Three shafts run one inside the other through a robot's forearm, and this is the middle one: it takes about 25 N m at peak and 2,500 rpm from a gear wheel at the rear to a splined coupling at the front. From the front face of its rear bearing (6807, 35 × 47 × 7), positive forward, the wheel's 35 mm bore with a 6 × 6 × 14 key lies at -32 to -7 mm, the inner shaft's bearing (6802, 24 mm outside) at -34 to -29, and another part's hub at -38; the coupling (module 1, 36 teeth, centred on the shaft's tooth tips by a 38.04 mm bore) starts at 760.5 and the next shaft at 788. The outer shaft's bore is 42 mm, the inner shaft carries a 19.8 mm guide, and its own 21 mm coupling starts at 775.5; 4,000 are needed a year.

The nest sets the diameters, not the torque. A drawn tube of 38 × 20 mm leaves 2 mm to the outer shaft and just passes the inner shaft's guide. At the 33 mm relief behind the spline, 25 N m gives only 4 MPa. As a beam of 0.78 m the tube should whirl at about 8,600 rpm, well above 2,500.

I take 42CrMo4 tube and leave most of its length as drawn. The usual tolerance of about ±0.15 mm could leave the guide only 0.05 mm in the bore, and the front too thin for the spline's tips. So I order the tube at 38.3 to 38.6 mm outside, which still leaves 1.7 mm to the outer shaft, and 20.0 to 20.3 mm inside. The rear is turned and ground to 35.01 mm for the bearing and wheel, up to a shoulder at 0. A circlip holds the wheel from behind. The bore there opens to 23.99 mm for the inner bearing, with a snap-ring groove behind it.

At the front, the outside is turned to 38 mm, because the tooth tips centre the coupling, and the spline is hobbed from 770 to 786 mm. A 10 mm relief lets the hob run out, and the step behind it limits the coupling's float. The bore widens to 23 mm over the last 15 mm, to clear the inner shaft's coupling.

The part in CadQuery (millimetres):

```python
"""J5 shaft. z runs forward; the brief's datum, the front face of the rear bearing, lies at z = -47."""

import math
import cadquery as cq

SEAT = 0.01
BACKLASH = 0.12


def polar(radius, angle):
    return radius * math.cos(math.radians(angle)), radius * math.sin(math.radians(angle))


J5_SPLINE = (1, 36)  # module, teeth
KEY_6 = (6, 6, 14, 3.5)  # DIN 6885 A: width, height, length, seat; seat: depth in the shaft
BEARINGS = {6802: (15, 24, 5), 6807: (35, 47, 7)}
BORE_CLIPS = {24: (24.7, 1.1)}  # snap rings SB: diameter and width of the groove
CIRCLIPS = {35: (33, 1.6)}  # DIN 471: diameter and width of the groove
WHEEL_Z = {"J5": (-79, -62, -54), "J6": (-105, -88, -81)}  # rear face, end of teeth, end of nose
SHAFT_END = -84  # at the rear


def lathe(profile):
    """A profile (r, z) revolved about the z axis."""
    return cq.Workplane("XZ").polyline(profile).close().revolve(360, (0, 0, 0), (0, 1, 0))


def flank(module, teeth):
    """Radius and half tooth angle of a 20 degree involute: at the root, and at three places up to the tip."""
    pitch_r = module * teeth / 2
    base_r, root_r = pitch_r * math.cos(math.radians(20)), pitch_r - 1.25 * module

    def involute(r):
        angle = math.acos(min(base_r / r, 1))
        return math.tan(angle) - angle

    half = (math.pi * module / 2 - BACKLASH) / (2 * pitch_r) + involute(pitch_r)
    return [(r, math.degrees(half - involute(r))) for r in (root_r, max(root_r, base_r), pitch_r, pitch_r + module)]


def spur_gear(module, teeth, z0, z1):
    """A spur gear, with a tooth on +x."""
    (root_r, root_a), (base_r, base_a), (pitch_r, pitch_a), (tip_r, tip_a) = flank(module, teeth)
    gear = cq.Workplane("XY", origin=(0, 0, z0)).moveTo(*polar(root_r, root_a - 360 / teeth))
    for k in range(teeth):
        at = 360 * k / teeth
        gear = (
            gear.lineTo(*polar(root_r, at - root_a))
            .lineTo(*polar(base_r, at - base_a))
            .threePointArc(polar(pitch_r, at - pitch_a), polar(tip_r, at - tip_a))
            .lineTo(*polar(tip_r, at + tip_a))
            .threePointArc(polar(pitch_r, at + pitch_a), polar(base_r, at + base_a))
            .lineTo(*polar(root_r, at + root_a))
        )
    return gear.close().extrude(z1 - z0)


SHAFT_SHOULDERS = {"J5": WHEEL_Z["J5"][2] + BEARINGS[6807][2], "J6": WHEEL_Z["J6"][2] + BEARINGS[6802][2]}
J5_SPLINE_Z = (723, 739)
SPLINE_RELIEF = 10

edge = 0.5
z0, z1 = J5_SPLINE_Z
seat_r = (35 + SEAT) / 2
tip_r = J5_SPLINE[0] * (J5_SPLINE[1] + 2) / 2

# outside, with the circlip groove and the relief behind the spline
clip_d, clip_width = CIRCLIPS[35]
clip_z = WHEEL_Z["J5"][0]
shoulder = SHAFT_SHOULDERS["J5"]
shaft = lathe([
    (0, SHAFT_END),
    (seat_r - edge, SHAFT_END),
    (seat_r, SHAFT_END + edge),
    (seat_r, clip_z - clip_width),
    (clip_d / 2, clip_z - clip_width),
    (clip_d / 2, clip_z),
    (seat_r, clip_z),
    (seat_r, shoulder),
    (tip_r - edge, shoulder),
    (tip_r, shoulder + edge),
    (tip_r, z0 - SPLINE_RELIEF),
    (33 / 2, z0 - SPLINE_RELIEF),
    (33 / 2, z0),
    (0, z0),
])

# the blank's chamfer stays on the teeth
teeth = spur_gear(*J5_SPLINE, z0, z1).cut(
    lathe([(tip_r - edge, z1), (tip_r + edge, z1), (tip_r + edge, z1 - 2 * edge)])
)
shaft = shaft.union(teeth)

# inside, with the snap ring groove
bore_r = (24 - SEAT) / 2
ring_d, ring_width = BORE_CLIPS[24]
ring_z = WHEEL_Z["J6"][2]
shoulder = SHAFT_SHOULDERS["J6"]
shaft = shaft.cut(lathe([
    (0, SHAFT_END),
    (bore_r + edge, SHAFT_END),
    (bore_r, SHAFT_END + edge),
    (bore_r, ring_z - ring_width),
    (ring_d / 2, ring_z - ring_width),
    (ring_d / 2, ring_z),
    (bore_r, ring_z),
    (bore_r, shoulder),
    (20 / 2 + edge, shoulder),
    (20 / 2, shoulder + edge),
    (20 / 2, 724 - edge),
    (20 / 2 + edge, 724),
    (23 / 2, 724),
    (23 / 2, z1 - edge),
    (23 / 2 + edge, z1),
    (0, z1),
]))

# keyseat
key_width, key_height, key_length, key_seat = KEY_6
keyseat = (
    cq.Workplane(cq.Plane((35 / 2 - key_seat, 0, -69), (0, 0, 1), (1, 0, 0)))
    .slot2D(key_length, key_width)
    .extrude(key_seat + 1)
)

result = shaft.cut(keyseat)
```
